On the shaft of a magnetically levitated pump, turning at 27,000 rpm, sits a ring that the upper radial bearing pulls on and the upper position sensor reads. Heights in mm from the pump's underside: the bearing's poles stand from 215 to 235 and the sensor's from 247 to 252, both bored 44.8 mm, with a working gap of 0.4 mm; the steel shaft has a ground seat of 33.045 mm from 215 up to a shoulder at 256, the ring comes on from below, and a spacer fills what is left down to the motor magnet at 197. Exhaust gas can reach it when the nitrogen purge stops; the yearly need is 500.

The ring passes each fixed magnet pole 450 times a second, and in solid steel that would drive eddy currents, which heat the rotor and weaken the bearing. It is therefore a stack of rings stamped from 0.2 mm electrical steel, bonded, ground and coated with epoxy against the gas.

One ring serves bearing and sensor, so both work on the same ground surface. Its 44 mm length reaches 3 mm below the bearing's poles and 4 mm above the sensor's. An outside diameter of 44 mm leaves the 0.4 mm gap.

The bore is 33 mm, so the seat holds it with 0.045 mm of interference. Speed opens the bore by only about 0.005 mm. The fit stretches the steel by at most 0.045 / 33, or 273 MPa, and less as the shaft gives. Warming the ring by 170 K opens it by 33 × 0.000012 × 170 = 0.067 mm, enough to slide it on.

The part in build123d (millimetres):

```python
"""Upper target. z = 0 is the ring's lower end, 212 mm above the pump's underside."""

from math import radians, tan
from build123d import *

TARGET_R = 22
UPPER_SEAT_R = 16.5
TARGET_H = 44


def section(points):
    """Half section about z. A point is (r, z), (r, z, chamfer) or (r, z, 0, radius)."""
    with BuildSketch() as sketch:
        Polygon(*[p[:2] for p in points], align=None)
        for r, z, *size in points:
            if any(size):
                corner = sketch.vertices().sort_by_distance((r, z))[0]
                (chamfer if size[0] else fillet)(corner, size[-1])
    return Plane.XZ * sketch.sketch


def drill(*patterns):
    """Cuts hole patterns into the part being built; threads stand at their major diameter."""
    for h in patterns:
        r, depth = h["d"] / 2, h["depth"]
        mouth, start = h.get("tap", h["d"]) / 2, h.get("counterbore", (0, 0))
        shape = [(0, 0), (start[0] / 2, 0), (start[0] / 2, start[1])] if start[0] else [(0, 0)]
        shape += [(mouth, start[1])]
        if h.get("tap_depth", depth) < depth:
            shape += [(mouth, h["tap_depth"]), (r, h["tap_depth"]), (r, depth)]
        else:
            shape += [(mouth, depth)]
        hole = revolve(section(shape + [(0, depth + r / tan(radians(59)))]), Axis.Z, mode=Mode.PRIVATE)
        with Locations(*[Plane(p, z_dir=h["along"]) for p in h["holes"]]):
            add(hole, mode=Mode.SUBTRACT)


def turned(profile, *patterns):
    with BuildPart() as piece:
        revolve(section(profile), Axis.Z)
        drill(*patterns)
    return piece.part


def ring(inner, outer, height, edge=0.5):
    return [(inner, 0, edge), (outer, 0, edge), (outer, height, edge), (inner, height, edge)]


seat = UPPER_SEAT_R

result = turned(ring(seat, TARGET_R, TARGET_H, 0))
```
